- Top cover of a small indoor quadcopter that pupils handle. 10,000 a year.
- Datum: x = 0 mid-plane; y = 0 midway between front and rear rotors, plus to the tail; z = 0 floor. All in mm.
- Frame inside: ±16.2 wide at y -73.3, ±22.4 from y -55 to -24, ±21.2 behind y -19; top z 40.4, but 39.6 behind y -22. Front arms leave it at y -57 to -23, up to z 40.4.
- Rear arms, top z 38, reach x ±71.7. Cover them and their motor seats at (±60, 45), up to z 40.3.
- Belly under the frame: rim ±17 wide at y -73.5, ±23.2 behind y -55, top z 34; underside z 21.
- Frame holes for 1.6 screws from below: (±18.9, 0), seat z 39.6; (±40, 45.5), seat z 38.
- A sensor carrier fills the nose ahead of y -73.5. At z 30 it is about 33 wide there and 24 at its front; at z 21, 20 and 14.
- Battery, 32 wide, top z 52.2, y -8 to 61, slides in from the tail and must not lift.
- Button surround, 21.5 x 8.6, at y -41.8, z 52, on a 7 degree slope.
- A 1.2 W processor at y -59 needs air.

The cover has to wrap the frame, grip the nose carrier and leave the tail open for the battery. PC-ABS, injection moulded with a 1.2 mm wall, takes pupils' handling.

The lower edge steps over the front arms at z 40.7 and drops at the nose into two jaws round the carrier. The jaws narrow downward, so a straight core can't leave them; a long slide forms the inside of the nose and is drawn out through the open tail.

Wings run out over the rear arms and hide the motor seats. Four 3.6 mm bosses stand on the frame's seats, with pilots 5.2 mm deep, so that none of the cover's screws shows from above.

Two ribs, 0.9 mm wide, run along the roof 0.3 mm above the battery and keep it down. Their last 5 mm rise toward the tail, to lead the pack in. Three pairs of 2.5 mm slots at y -56.6 to -67.6 open on both sides of the processor.

CAD program (build123d, mm):

```python
"""Canopy."""

import functools
import math
from build123d import *

DRAFT, SHUT_DRAFT = 1, 3  # the second for edges past which the mould's halves slide shut
WALL, COVE = 1.2, 0.5
DECK = 34  # underside of the frame
KEEL = 21  # underside of the belly
TAIL = 58.5
PILOT = 1.3
BOSS = 3.6
CROWN = [(64, 54.3, 10.5, 15.2, 53.1, 0.8), (30, 55.6, 10.5, 15.3, 54.3, 0.9), (0, 55.2, 10.5, 15.3, 53.7, 0.95), (-28, 53.5, 10.4, 15.4, 52.2, 1),
         (-53, 50.6, 10, 14.9, 49.5, 0.74), (-75, 47.2, 8.8, 12.2, 46.5, 0.76), (-97, 43.3, 6.3, 7.4, 43, 0.5)]
FLANK = [(14.4, 55.4), (20.2, 46.5), (22.6, 39.6), (23.1, 28)]  # x, z of the spine's side: an arc, and two flats of which the first continues it
NOSE_BROW, NOSE_CORNER, NOSE_CHIN, CHINE = (10.6, -93.6, 42.4), (13.6, -88.5, 30), (8.6, -84.5, KEEL), (24.3, -54.5, 42.6)
CHEEK_STEP = [(15.3, 0, 54), (24.1, -22, 43), (24.3, -22, 40.7)]
CHEEK_SIDE = [(24.1, -22, 43), CHINE, (24.4, -54.5, 40.7)]
NOSE_SIDE = [NOSE_BROW, NOSE_CORNER, CHINE]
JAW = [NOSE_CORNER, NOSE_CHIN, (15.4, -61.7, KEEL)]
NOSE_FACE = [(0, -93.8, 43), (10, -93.8, 43), (0, -84.4, KEEL)]
TAIL_FACE = [(0, TAIL, 54.4), (10, TAIL, 54.4), (0, TAIL + 1, 38)]
TAIL_CORNER = [(16.4, 58.7), (21.4, 53.3), (26, 53.3), (26, 62), (16.4, 62)]  # the flanks are cut back to the wings' rear slope
JAW_END = -73.5
CREASES = [(4, [(10.5, 0, 55.2)]), (2, [(15.3, 0, 53.7)]), (6, [(18.6, 30, 51)]), (4, [(22.6, 10, 39.6)])]  # radius, and a spot on each edge
WING_BLEND, WING_EDGE = 2.5, 1.2
GATE_LAND = (22, 25.4, 57.1, 58.9)  # x and y of the flat behind a wing's root on which the gate is cut off
WING_Z = 38  # seam between wing and rear arm
WING_PLAN = [(12, 19.9), (71.7, 37), (69.2, 52.8), (12, 60.3)]  # root front, tip front, tip rear, root rear
WING_TOP = [(24, 28, 46.4), (67.8, 43, 42.5), (66.2, 50.6, 42.6)]
WING_FRONT = [(24, 28, 46.4), (67.8, 43, 42.5), (71.6, 37, 38.9)]
WING_TIP = [(67.8, 43, 42.5), (66.2, 50.6, 42.6), (71.6, 37, 38.9)]
WING_REAR = [(66.2, 50.6, 42.6), (22, 52.8, 46.6), (69.1, 52.7, 38.9)]
HEM = [(66, WING_Z), (20.5, WING_Z), (16.8, DECK + 0.1), (-9.1, DECK + 0.1), (-13, 39.8), (-21, 40.7), (-57.3, 40.7), (JAW_END, 31.3), (JAW_END - 0.2, KEEL), (-100, KEEL)]  # y, z of the lower edge
VENT_W, VENT_PITCH, VENT_Y = 2.5, 5.5, -56.6
VENTS = [(15, 20.2), (14.4, 18.5), (13.7, 16.7)]  # x of the centres of each slot's round ends
BEZEL_Y = -41.8
BEZEL_L = 21.5
BEZEL_W = 8.6
FLANK_SCREW, WING_SCREW = (18.9, 0), (40, 45.5)  # a driver reaches both from below on the finished drone
CANOPY_PILOT = 5.2
BATTERY_FRONT = -8
BATTERY_TOP = 52.2
BATTERY_RAIL_X, GUIDE_TOP, BATTERY_PLAY = 8, 39.6, 0.3


def both(spots):
    """Each spot and its mirror image in x."""
    return [(side * x, *rest) for x, *rest in spots for side in (1, -1)]


def whole(half):
    """The closed outline of which half is the +x side."""
    return [*half, *[(-x, y) for x, y in reversed(half) if x]]


def outline(points, plane=Plane.XY):
    """A face through the points, looking along the plane's normal."""
    turn = sum(a[0] * b[1] - a[1] * b[0] for a, b in zip(points, [*points[1:], points[0]]))
    return plane * Face(Wire.make_polygon(points if turn > 0 else points[::-1]))


def across(y):
    """The plane square to the drone's length at y; its axes are x and z."""
    return Plane.XZ.offset(-y)


def level(z):
    return Plane.XY.offset(z)


def inset(points, by):
    """An open line of points, moved to its right by a wall."""
    ways = [(Vector(*b) - Vector(*a)).normalized() for a, b in zip(points, points[1:])]
    normals = [Vector(w.Y, -w.X) for w in ways]
    moved = [Vector(*p) + (m + n) * (by / (1 + m.dot(n))) for p, m, n in zip(points, [normals[0], *normals], [*normals, normals[-1]])]
    return [(p.X, p.Y) for p in moved]


def shrunk(points, by):
    """A closed outline, moved inward by a wall."""
    turn = sum(a[0] * b[1] - a[1] * b[0] for a, b in zip(points, [*points[1:], points[0]]))
    return inset([points[-1], *points, points[0]], -by if turn > 0 else by)[1:-1]


def facet(points, inside, by=0.0):
    """The plane through three points, facing away from a point inside and sunk toward it by a wall."""
    a, b, c = map(Vector, points)
    normal = (b - a).cross(c - a).normalized()
    normal *= math.copysign(1, normal.dot(a - Vector(inside)))
    return Plane(a - normal * by, z_dir=normal)


def trim(facets, by=0.0, inside=(0, -50, 35), sides=(1, -1)):
    """Cuts the part in hand back to these facets."""
    for points in facets:
        for side in sides:
            split(bisect_by=facet([(side * x, y, z) for x, y, z in points], inside, by), keep=Keep.BOTTOM)


def stack(rows, mode=Mode.ADD, plane=Plane.XY):
    """A solid with flat sides through rows of (outline, height)."""
    rings = [[plane.from_local_coords((*at, z)) for at in points] for points, z in rows]
    sides = [[a[k - 1], a[k], b[k], b[k - 1]] for a, b in zip(rings, rings[1:]) for k in range(len(a))]
    add(Solid(Shell([Face(Wire.make_polygon(corners)) for corners in (rings[0], *sides, rings[-1])])).fix(), mode=mode)


def prism(points, z0, z1, draft=DRAFT, mode=Mode.ADD):
    """An outline at z0, drawn to z1 with draft."""
    if isinstance(points, list):
        return stack([(points, z0), (shrunk(points, abs(z1 - z0) * math.tan(math.radians(draft))), z1)], mode)
    for face in (level(z0) * points).faces():
        add(Solid.extrude_taper(face if z1 > z0 else -face, (0, 0, z1 - z0), draft) if draft else Solid.extrude(face, (0, 0, z1 - z0)), mode=mode)


def pad(x0, x1, y0, y1, z0, z1, draft=DRAFT, mode=Mode.ADD, sides=(1,)):
    """A rectangle at z0, drawn to z1 with draft."""
    for side in sides:
        prism([(side * x0, y0), (side * x1, y0), (side * x1, y1), (side * x0, y1)], z0, z1, draft, mode)


def post(spots, d, z0, z1, draft=DRAFT, mode=Mode.ADD):
    """Round posts or cores of diameter d at z1, growing with draft toward their root at z0."""
    high = abs(z1 - z0)
    feet = [Plane((x, y, z0), z_dir=(0, 0, z1 - z0)) for x, y, *_ in spots]
    add([Solid.make_cone(d / 2 + high * math.tan(math.radians(draft)), d / 2, high, foot) if draft else Solid.make_cylinder(d / 2, high, foot) for foot in feet], mode=mode)


def lathe(points):
    """An outline of r, z revolved about z."""
    return Solid.revolve(outline(points, Plane.XZ), 360, Axis.Z)


def pilot(spots, z0, z1, draft=0.0):
    """Pilot holes for the body screws, with a lead-in at z0. A drafted one has its size in the middle of the screw's grip."""
    r, way, slope = PILOT / 2, math.copysign(1, z1 - z0), math.tan(math.radians(draft))
    pin = lathe([(0, z0), (r + 0.2, z0), (r + 2 * slope, z0 + 0.3 * way), (r - (abs(z1 - z0) - 2.3) * slope, z1), (0, z1)])
    add([Pos(x, y) * pin for x, y, *_ in spots], mode=Mode.SUBTRACT)


@functools.cache
def fuselage(by):
    """Spine, cheeks and nose as one solid, sunk by a wall."""
    with BuildPart() as crown:
        sections = []
        for y, top, half, x, z, fall in CROWN:
            side = inset([(0, top), (half, top), (x, z), (27, z - fall * (27 - x))], by)[1:]
            sections.append(outline(whole([*side, (side[-1][0], 5)]), across(y)))
        loft(sections)
    with BuildPart() as spine:
        high, (low, knee, skirt) = inset(FLANK, by)[0], inset(FLANK[1:], by)
        with BuildSketch(across(CROWN[0][0] - 1)):
            with BuildLine():
                TangentArc(low, high, tangent=Vector(*low) - Vector(*knee))
                Polyline(low, knee, skirt, (0, skirt[1]), (0, 60), (high[0], 60), high)
            make_face()
            mirror(about=Plane.YZ)
        extrude(amount=95)
    with BuildPart() as hull:
        pad(-26, 26, -96, 6, 10, 60, 0)
        trim([CHEEK_STEP, CHEEK_SIDE, NOSE_SIDE, JAW], by)
        add(spine.part)
        add(crown.part, mode=Mode.INTERSECT)
    return hull.part


@functools.cache
def wing(by):
    with BuildPart() as p:
        pad(12, 80, 10, 70, 30, 50, 0)
        edges = [[(*a, WING_Z), (*b, WING_Z), (*inset([a, b], -0.15)[0], WING_Z + 5)] for a, b in zip(WING_PLAN, WING_PLAN[1:])]
        trim([WING_TOP, WING_FRONT, WING_TIP, WING_REAR, *edges], by, (40, 43, 39), (1,))
        if by in (0, WALL):
            fillet([e for e in p.edges() if e.length > 30 and (e @ 0.5).Z > DECK + 2], COVE if by else WING_EDGE)
    return p.part


@functools.cache
def skin(by):
    """The canopy's body with its wings, sunk by a wall."""
    with BuildPart() as p:
        add(fuselage(by))
        for radius, spots in [] if by else CREASES:
            fillet([p.edges().sort_by_distance(spot)[0] for spot in both(spots)], radius)
        for one in (wing(by), wing(by).mirror(Plane.YZ)):
            add(one)
            if not by:
                root = p.edges().filter_by(lambda e: 19 < abs((e @ 0.5).X) < FLANK[-1][0] + 0.4 and (e @ 0.5).Z > 30.1)
                fillet([e for e in root if all(one.shell().distance_to(e @ t) < 0.001 for t in (0.3, 0.7))], WING_BLEND)
    return p.part


def oblong(y, length, width):
    with BuildSketch() as s:
        with Locations((0, y)):
            SlotOverall(length, width, rotation=90)
    return s.sketch


def tail_corners():
    with BuildPart() as p:
        prism(TAIL_CORNER, WING_Z - 1, 60, -SHUT_DRAFT)
        split(bisect_by=facet(WING_REAR, (40, 43, 39), -0.1), keep=Keep.TOP)
        mirror(about=Plane.YZ)
    return p.part


@functools.cache
def make_canopy():
    seats, rail = ((FLANK_SCREW, GUIDE_TOP), (WING_SCREW, WING_Z)), BATTERY_TOP + BATTERY_PLAY
    with BuildPart() as bosses:
        pad(BATTERY_RAIL_X - 0.45, BATTERY_RAIL_X + 0.45, BATTERY_FRONT + 6, TAIL - 1, 56, rail, 0.5, sides=(1, -1))  # ramped rails hold the battery down
        split(bisect_by=Plane(origin=(0, TAIL - 6, rail), z_dir=(0, -1, 4)), keep=Keep.TOP)
        for spot, z in seats:
            post(both([spot]), BOSS, 52, z, 0.5)
            post(both([spot]), PILOT - 0.2, z, 52, 0.5, Mode.SUBTRACT)  # cored up to the wall
        add(skin(WALL / 2), mode=Mode.INTERSECT)
    with BuildPart() as p:
        add(skin(0))
        trim([NOSE_FACE, TAIL_FACE], sides=(1,))
        extrude(outline([*HEM, (-100, 0), (66, 0)], Plane.YZ), amount=80, both=True, mode=Mode.SUBTRACT)
        add(skin(WALL), mode=Mode.SUBTRACT)
        add(tail_corners(), mode=Mode.SUBTRACT)
        add(bosses.part)
        pad(*GATE_LAND, WING_Z, WING_Z + 1, 0.5, sides=(1, -1))
        for spot, z in seats:
            pilot(both([spot]), z, z + CANOPY_PILOT, 0.5)
        with BuildSketch(level(DECK + 6)):
            for side in (1, -1):
                for k, (inner, outer) in enumerate(VENTS):
                    with Locations((side * (inner + outer) / 2, VENT_Y - k * VENT_PITCH)):
                        SlotCenterToCenter(outer - inner, VENT_W)
        extrude(amount=15, mode=Mode.SUBTRACT)
        prism(oblong(BEZEL_Y, BEZEL_L + 0.2, BEZEL_W + 0.2), 45, 58, 0, Mode.SUBTRACT)
    return p.part


result = make_canopy()
```
